A lift's deck hangs on two pivots at its rear, and this is the piece between deck and pivot. Two per lift, 1,600 a year.

Datum: the pivot's axis at the block's inner face. The deck's flat underside is 24 mm above it. The deck has clearance holes for M6 at 20 mm ahead of and behind the axis, and 4 mm dowel seats at 9 mm ahead and behind, all 6 mm outward from the inner face. The front dowel seat is a slot, 5.4 mm long fore and aft, so the rear one alone sets the block's place lengthwise. A 15.03 mm steel pin is held in the block, and its 22 mm head lies on the inner face. The scissor arm's bush flange runs 12.4 mm outward from the datum. With the deck down, the frame's screw heads lie 72 mm below the axis.

If the deck jams, each block takes 0.55 kN downward; a load far forward can pull up with 0.25 kN. Position matters, since both pivots must share one line.

The forces are small, so access and fit decide the shape. I mill a block of 6061, 12 mm thick, which leaves the 0.4 mm of float before the arm's bush. It is 52 mm long, which leaves 6 mm beyond each deck screw, and reaches 18 mm below the axis, well above the frame. That keeps 10.5 mm of metal under the 15 mm bore. The lower corners are chamfered 3 mm.

The pin's bore has its lead-in on the inner face, where the pin is pressed in.

Two M6 threads, 14.5 mm deep, pull the block against the deck. They don't locate it, so two 4 mm dowels stand between them in reamed seats 6 mm deep. Threads and seats lie on the block's middle plane and are made in one jig on the top edge. The pattern is symmetrical, so the same block serves left and right.

CAD program (OpenSCAD, mm):

```openscad
// Deck block. About its pin: x forward or back, y up, z outward from its inner face.

$fn = 96;

RIGHT = 1;
LEFT = -1;
SIDES = [RIGHT, LEFT];
PITCH = [[3, 0.5], [4, 0.7], [5, 0.8], [6, 1], [8, 1.25]];
DRILL_POINT = 140;
LEAD_IN = 0.5;
PIN_D = 15;
HIGH_Z = 254;
CHEEK_T = 12;
DECK_TOP = 288;
DECK_T = 10;
DECK_UNDER = DECK_TOP - DECK_T;
BLOCK_LENGTH = 52;
BLOCK_BOTTOM = 236;
BLOCK_SCREWS = 20;
BLOCK_CHAMFER = 3;
DECK_DOWEL = [4, 12];
BLOCK_DOWELS = 9;

top = DECK_UNDER - HIGH_Z;
bottom = BLOCK_BOTTOM - HIGH_Z;
eps = 0.01;

function point_of(d) = d / 2 / tan(DRILL_POINT / 2);

// A solid of revolution about z through the points [diameter, z].
module turned(profile) {
    rotate_extrude()
        polygon([for (p = profile) [p[0] / 2, p[1]]]);
}

// A blind tapped hole down from the origin, drilled three pitches deeper.
module tapped(m, depth) {
    pitch = lookup(m, PITCH);
    core = m - pitch;
    drilled = depth + 3 * pitch;
    turned([[0, eps], [m, eps], [m, -depth], [core, -depth],
            [core, -drilled], [0, -drilled - point_of(core)]]);
}

// A reamed or bored through seat with a lead-in.
module seat(d, depth) {
    turned([[0, eps], [d + 2 * LEAD_IN, eps], [d + 2 * LEAD_IN, 0],
            [d, -LEAD_IN], [d, -depth - eps], [0, -depth - eps]]);
}

// A blind seat that is reamed on the drill press, down to its twist drill's point.
module jig_seat(d, depth) {
    pilot = d < 13 ? d - 0.2 : d - 0.5;
    turned([[0, eps], [d + 2 * LEAD_IN, eps], [d + 2 * LEAD_IN, 0],
            [d, -LEAD_IN], [d, -depth], [pilot, -depth],
            [0, -depth - 0.3 * pilot]]);
}

module outline() {
    x = BLOCK_LENGTH / 2;
    c = BLOCK_CHAMFER;
    polygon([[-x + c, bottom], [x - c, bottom], [x, bottom + c],
             [x, top], [-x, top], [-x, bottom + c]]);
}

difference() {
    linear_extrude(CHEEK_T)
        outline();

    // Pin seat, from the inner face
    rotate([180, 0, 0])
        seat(PIN_D, CHEEK_T);

    // Deck screws and dowels, from the top
    for (way = SIDES) {
        translate([way * BLOCK_SCREWS, top, CHEEK_T / 2])
            rotate([-90, 0, 0])
                tapped(6, 14.5);
        translate([way * BLOCK_DOWELS, top, CHEEK_T / 2])
            rotate([-90, 0, 0])
                jig_seat(DECK_DOWEL[0], DECK_DOWEL[1] / 2);
    }
}
```
